A holding brake sits behind the motor of a robot's vertical axis. Something has to carry the brake's steel friction plate past the motor's rear boss, and keep it centred and square to the shaft.

- Motor housing: flat flange with a boss 46 in diameter, 17 high.
- Friction plate: 60 square, with a spigot 44 in diameter, 2 long, pointing to the motor.
- Four M4 tie screws on a 70 circle, at 45°, run through the whole stack and clamp it.
- The nearest wall is 31 from the shaft's axis.
- Brake torque: 1 N m.
- The brake must be removable for service.
- Needed: 300 a year.

The height follows from the neighbours: 17 for the boss, 2 for the spigot and 1 between them make 20 mm. The outline is 60 square like the friction plate, which leaves 1 mm to the nearest wall.

It is milled from 6061-T6. What matters is that its two seats share one axis, so both are bored from the same side in one set-up: 46.03 to a depth of 17.5, then 44.03 through. With 0.03 of play each, the parts slip on by hand and still centre. The boss stops 0.5 short of the step, so the spacer always rests on the flange and stays square.

Small lead-ins at both mouths help the seats to start.

The tie screws pass through 4.5 mm holes and clamp the stack. At about 3 kN each and a friction of 0.15, they hold 4 × 3,000 × 0.15 × 35 mm = 63 N m against the brake's 1 N m, so no pins are needed.

CAD program (CadQuery, mm):

```python
"""Brake spacer. Centres the friction plate on the motor housing's boss and squares it on the flange; both seats are bored in one set-up."""

import cadquery as cq

CLEAR = {2.5: 2.9, 3: 3.4, 4: 4.5, 5: 5.5, 6: 6.6, 8: 9}
LEAD_IN = 0.5
MOTOR_W, TIE_CIRCLE = 60, 70
HOUSING_FLANGE = 13
HOUSING_L = 30
HOUSING_BOSS = 46
SPACER_L = 20
BRAKE_SPIGOT = 44
PILOT_PLAY = 0.03

seats = (HOUSING_BOSS + PILOT_PLAY, BRAKE_SPIGOT + PILOT_PLAY)  # the diameters are H7
bore_edge = cq.selectors.RadiusNthSelector(-1)

spacer = (
    cq.Workplane("XY")
    .placeSketch(cq.Sketch().rect(MOTOR_W, MOTOR_W).vertices().fillet(3))
    .extrude(SPACER_L)
    .faces("<Z")
    .workplane(origin=(0, 0, 0))
    .cboreHole(seats[1], seats[0], HOUSING_L - HOUSING_FLANGE + 0.5)
)
spacer = spacer.faces("<Z").edges(bore_edge).chamfer(LEAD_IN)
spacer = spacer.faces(">Z").edges(bore_edge).chamfer(0.3)
spacer = (
    spacer.faces("<Z")
    .workplane(origin=(0, 0, 0))
    .polarArray(TIE_CIRCLE / 2, 45, 360, 4)
    .hole(CLEAR[4])
)

result = spacer
```
